- Task: give a pool robot at least 3.5 N of net lift high up on one side, so that it is nearly weightless on a wall.
- Datum: robot's centre at floor level; x outward, y along, z up.
- Room: x 55 to 168, y ±60, from z 205 up to the shell's underside. That underside lies 5.4 mm below a dome with its crown at z 291, radius 520 mm across and 235 mm along.
- In that room hang two screw cups of 12 mm at (110, ±30), with screw heads down to z 257.8.
- Fixing point: a shell boss of 8.6 mm at (95, 0), ending at z 258, for a 4.2 mm screw with a 20 mm washer.
- Always wet in use, to 3 m depth; 60 °C when stored in the sun.
- 40,000 a year.

Lift comes from volume, so the block fills much of the room: 104 x 88 mm, from z 215 up to the shell. Its top follows the dome and bears on it, so buoyancy presses it against the shell and not on the screw.

After the pockets about 480 cm³ remain. In closed-cell foam of 60 kg/m³ that lifts 0.48 x (1 - 0.06) x 9.81 = 4.4 N. Open cells would fill with water and lose it.

The foam is pressed in a mould from a weighed charge, which sets its density. All pockets open up or down, so the mould needs no slides.

Two pockets clear the screw cups. A 23 mm well from below takes the washer up to z 258, where it holds both the boss's end and a ring of foam. The sides lean 1° for release.

CAD program (build123d, mm):

```python
"""Body float. Drawn on the right."""

import math
from functools import cache
from build123d import *

WALL = 2.6  # shells
BOSS = {2.9: 6.2, 3.5: 7.2, 4.2: 8.6}
CROWN_Z, DOME_RX, DOME_RY = 291, 520, 235
PANEL_T = 2.8
BODY_FLOAT, BODY_FLOAT_Z, FLOAT_BOSS, FLOAT_BOSS_Z = (52, 44, 8, (108, 0)), 215, (95, 0), 258  # with two such floats, of 60 kg/m3, the whole robot weighs 4 N in water
PANEL_SCREWS = [(sx * 110, sy * 30) for sx in (1, -1) for sy in (1, -1)]


def tan(degrees):
    return math.tan(math.radians(degrees))


def polar(r, degrees):
    return r * math.cos(math.radians(degrees)), r * math.sin(math.radians(degrees))


def oblong(u, v, radius=0, at=(0, 0)):
    """The corners of a rectangle, from its half sizes."""
    return [(at[0] + a * u, at[1] + b * v, radius) for a, b in ((1, -1), (1, 1), (-1, 1), (-1, -1))]


def outline(corners, plane=Plane.XY, inset=0.0):
    """The closed wire through corners (u, v) or (u, v, radius), moved in by inset."""
    points = [Vector(*c[:2]) for c in corners]
    hand = math.copysign(1, sum(a.cross(b).Z for a, b in zip(points, points[1:] + points[:1])))
    turns = []
    for k, corner in enumerate(corners):
        come, go = (points[k] - points[k - 1]).normalized(), (points[(k + 1) % len(points)] - points[k]).normalized()
        bend = math.atan2(come.cross(go).Z, come.dot(go))
        inward = Vector(0, 0, hand).cross(come + go).normalized()
        at = points[k] + inward * (inset / math.cos(bend / 2))
        radius = max(corner[2] - inset * hand * math.copysign(1, bend), 0.3) if len(corner) > 2 and corner[2] else 0
        leg = radius * math.tan(abs(bend) / 2)
        turns.append((at - come * leg, at + (go - come).normalized() * radius * (1 / math.cos(bend / 2) - 1), at + go * leg, radius))
    edges = []
    for (start, middle, end, radius), following in zip(turns, turns[1:] + turns[:1]):
        assert (following[0] - end).dot(following[2] - end) >= 0, (corners, end)
        if radius:
            edges.append(Edge.make_three_point_arc(*map(plane.from_local_coords, (start, middle, end))))
        edges.append(Edge.make_line(*map(plane.from_local_coords, (end, following[0]))))
    return Wire(edges)


def prism(corners, plane, start, end, inset=0.0, draft=0.0):
    """An outline extruded from start to end along the plane's normal; it narrows by the draft on its way."""
    first = outline(corners, plane.offset(start), inset)
    if not draft:
        return Solid.extrude(Face(first), plane.z_dir * (end - start))
    return Solid.make_loft([first, outline(corners, plane.offset(end), inset + abs(end - start) * tan(draft))], ruled=True)


def pin(d, start, end, draft=0.0):
    """A round pin, boss or bore of diameter d at start; it narrows by the draft on its way."""
    way = Vector(end) - Vector(start)
    plane = Plane(origin=start, z_dir=way)
    return Solid.make_cone(d / 2, d / 2 - way.length * tan(draft), way.length, plane) if draft else Solid.make_cylinder(d / 2, way.length, plane)


def upright(d, at, start, end, draft=0.0):
    return pin(d, (*at, start), (*at, end), draft)


@cache
def dome(inset=0.0):
    axis = Axis((0, 0, CROWN_Z - DOME_RX), (0, 1, 0))
    r, z, reach = DOME_RY - inset, CROWN_Z - DOME_RY, 68
    rise, y = polar(r, reach)
    crown = Edge.make_bezier((0, -y, z + rise), (0, 0, z + r * r / rise), (0, y, z + rise), weights=[1, rise / r, 1])  # a true arc
    section = Wire([crown, *Wire.make_polygon([(0, y, z + rise), (0, y, -inset), (0, -y, -inset), (0, -y, z + rise)], close=False).edges()])
    return Solid.revolve(Face(section).rotate(axis, -45 - inset), 90 + 2 * inset, axis)


def dome_z(x, y):
    return CROWN_Z - DOME_RX + math.sqrt((DOME_RX - DOME_RY + math.sqrt(DOME_RY ** 2 - y * y)) ** 2 - x * x)


CUP_Z = dome_z(*PANEL_SCREWS[0]) - 14  # where the top panel's bosses end

with BuildPart() as body:
    add(prism(oblong(*BODY_FLOAT), Plane.XY, BODY_FLOAT_Z, 295, draft=1) & dome(PANEL_T + WALL + 0.05))
    add([upright(BOSS[3.5] + 5.2, at, CUP_Z - WALL - 4, 295, -1) for at in PANEL_SCREWS], mode=Mode.SUBTRACT)
    add([upright(23, FLOAT_BOSS, BODY_FLOAT_Z, FLOAT_BOSS_Z, 1), upright(BOSS[4.2] + 0.4, FLOAT_BOSS, FLOAT_BOSS_Z, 295, -1)], mode=Mode.SUBTRACT)

result = body.part
```
